- What it does: forms one of the two rims of the idler wheel that guides and tensions a rubber track.
- Datum: the wheel's middle plane and axis.
- Hub: 56 mm seat, with a 60 mm shoulder at 24 mm from the datum plane. The joint is permanent.
- Track: its inner face runs at 108 mm radius. Its guide teeth are 22 mm high and reach 22 mm each side of the datum plane.
- The fork that holds the wheel begins 51.8 mm from the datum plane.
- Load: 2.5 kN radially on this rim, and up to 1 kN sideways from the track.
- Runs in grit and water.
- Quantity: 600 a year. There is no budget for press tools.

At 600 a year without press tools, I spin the dish from a round blank over a simple former. S235 sheet of 4.76 mm takes a hydraulic spinning lathe, and welds well.

The shape is a flat disc with its rim turned outward, 216 mm in diameter and 22 mm deep. The disc sits against the hub's shoulder, so its inner face is 24 mm from the middle and the guide teeth have 2 mm of clearance at their roots. The rim ends at 46 mm, nearly 6 mm short of the fork.

The bend has a 6 mm inside radius, so its outside is rounded by 10.8 mm. This gives the teeth a smooth lead-in if the track wanders, and leaves 11.2 mm of straight tread. The 56.3 mm bore slips over the seat with 0.3 mm of play before welding. The wheel is zinc plated after welding.

The loads at the hub set the sheet's thickness. The track's 1 kN sideways, about 100 mm from the axis, bends the disc at the edge of the hub's shoulder, and the radial load, which bears some 14 mm outboard of the disc, can add to that. In 3.42 mm sheet they would make about 300 and 80 MPa, and S235 yields at 235 MPa. In 4.76 mm sheet they make about 155 and 40 MPa, so the sum stays at about 200 MPa.

The model, in build123d:

```python
"""Idler dish. z = 0 is the disc's inner face, 24 mm from the wheel's middle plane, and z points outward."""

from build123d import *

T_PLATE = 4.76  # 3.42 would yield at the hub's shoulder
CUT_PLAY = 0.3  # of a laser-cut hole round what passes through it
IDLER_D = 216
IDLER_DEPTH = 22
DISH_BEND = 6
HUB_SEAT = 56


def folded(points, thickness, radius):
    """Section of a folded sheet in the xy plane: points run along its outer face, with the metal on their left."""
    corners = [Vector(*p) for p in points]
    ways = [(b - a).normalized() for a, b in zip(corners, corners[1:])]
    lefts = [Vector(-w.Y, w.X) * thickness for w in ways]
    inner = [p + a + b for p, a, b in zip(corners, [Vector()] + lefts, lefts + [Vector()])]
    with BuildSketch() as section:
        Polygon(*[(p.X, p.Y) for p in corners + inner[::-1]], align=None)
        for k in range(1, len(corners) - 1):
            turns_left = ways[k - 1].cross(ways[k]).Z > 0
            for corner, outside in ((corners[k], turns_left), (inner[k], not turns_left)):
                fillet(section.vertices().sort_by_distance(corner)[0], radius + thickness * outside)
    return section.sketch


diameter = IDLER_D
depth = IDLER_DEPTH

with BuildPart() as cup:
    with BuildSketch(Plane.XZ):
        add(folded([((HUB_SEAT + CUT_PLAY) / 2, 0), (diameter / 2, 0), (diameter / 2, depth)], T_PLATE, DISH_BEND))
    revolve(axis=Axis.Z)

result = cup.part
```
